A motor's angle sensor has to be turned by hand to its zero and then locked. Three identical clamps do the locking; please design the clamp. 9,000 a year.

Datum: the flat face of the aluminium hub that surrounds the sensor. The sensor's body is 52.4 mm across, and its shoulder stands 1.7 mm above that face. Inside the shoulder a cap 47 mm across rises 10 mm further and must not be touched. The hub's face is 70 mm across and has three M3 threads on a 60 mm circle about the sensor's axis, 120° apart.

With the screws loose the sensor must turn freely. With them tight it must stay put under motor vibration, at roughly 100 °C. Other leads pass nearby, so keep below 10 mm above the hub without the screw's head.

I make it round, so that it works at any angle and can be turned complete from 303 bar and parted off in one chucking.

It has two steps. The brim, 12 mm across and 2.5 thick, reaches in to 24 mm from the sensor's axis. That laps 2.2 mm over the shoulder and stays 0.5 mm off the cap. The foot, 7 mm across, clears the sensor's side by 0.3 mm, so the sensor can turn.

The foot is 1.5 mm high where the shoulder stands 1.7 proud. The 0.2 mm difference matters: the brim lands on the sensor first, and the screw then tips the cleat until the foot's far edge stands on the hub. A foot of full height could take all the screw's pull and leave the sensor loose. The hole is 3.4 mm, which gives the M3 screw room for that slight tilt.

CAD program (CadQuery, mm):

```python
"""Resolver cleat. Its brim bears on the resolver's shoulder; the screw tips it until its foot's far edge stands on the hub.
Drawn upside down to the brief: z = 0 is the foot's underside, and -z points away from the hub."""

import cadquery as cq

CLEAT_D = 12
CLEAT_T = 2.5
CLEAT_FOOT_D = 7
CLEAT_FOOT = 1.5
CLEAT_HOLE = 3.4
points = [(CLEAT_HOLE / 2, 0), (CLEAT_FOOT_D / 2, 0), (CLEAT_FOOT_D / 2, -CLEAT_FOOT), (CLEAT_D / 2, -CLEAT_FOOT),
          (CLEAT_D / 2, -CLEAT_FOOT - CLEAT_T), (CLEAT_HOLE / 2, -CLEAT_FOOT - CLEAT_T)]

result = cq.Workplane("XZ").polyline(points).close().revolve(360, (0, 0, 0), (0, 1, 0))
```
